A magnet closes this circuit breaker through a rocking shaft, which turns 12° at each operation; 600 such shafts are needed a year. Measured from the middle of the mechanism, the magnet lifts an arm 8 thick at 154 right, 231 from the axis; two arms 8 thick, with their inner faces 3.7 either side of the middle, push the mechanism at 195 from the axis, and a hand-closing arm 10 thick sits at 28 left. All four are steel plates, to be bored to suit and joined rigidly to the shaft, which runs in flanged bushes of 20 bore in blocks 15 wide, centred 55 left and 180 right, their flanges standing 3 inward. Closing takes 1.7 kN at the magnet, and 3.5 kN if the mechanism jams; twist may cost the pushing arms no more than 2 of their stroke.

Twist sets the diameter. The magnet's 1.7 kN x 231 mm is 390 N m, carried over 138 between the arms. A 30 shaft then lags by 1.7 at the pushing arms' pins, inside the 2 allowed; a 25 shaft would lag by 3.4.

If the mechanism jams, 3.5 kN gives 810 N m and a shear stress of 153 MPa. S355 stands that, where S235 would yield, and it welds well, which the four arms need. The shaft is turned from 30 bar, the journals are ground, and the whole is zinc-plated after welding.

All the torque stays between the bearings, so the ends can drop to journals of 19.94, a running fit in the 20 bushes. Each is 20 long and comes 1.5 out of its block. The shoulders stand 0.5 off the bush flanges and locate the shaft endways without pinching it.

CAD program (build123d, mm):

```python
"""Closing shaft. Its arms are welded on in a jig that holds them by their pin holes."""

from build123d import *

RUN = 0.06
CLOSING_BEARINGS = (-55, 180)
BEARING_T = 15
CLOSING_D = 30
JOURNAL_D = 20


def outline(*corners):
    """A polygon; a third number rounds that corner."""
    points = [c[:2] for c in corners]
    area = sum(a[0] * b[1] - a[1] * b[0] for a, b in zip(points, points[1:] + points[:1]))
    with BuildSketch() as sketch:
        Polygon(*(points if area > 0 else points[::-1]), align=None)
        for x, y, *radius in corners:
            if radius and radius[0]:
                fillet(sketch.vertices().sort_by_distance((x, y, 0))[0], radius[0])
    return sketch.sketch


def turned(*corners, mode=Mode.ADD):
    """Revolves a profile of (radius, height) about z."""
    revolve(Plane.XZ * outline(*corners), Axis.Z, mode=mode)


def shaft(d, start, end, lead=0.5):
    turned((0, start), (d / 2 - lead, start), (d / 2, start + lead), (d / 2, end - lead), (d / 2 - lead, end), (0, end))


start, end = CLOSING_BEARINGS
with BuildPart() as p:
    shaft(JOURNAL_D - RUN, start - 9, end + 9)
    shaft(CLOSING_D, start + BEARING_T / 2 + 3.5, end - BEARING_T / 2 - 3.5)

result = p.part
```
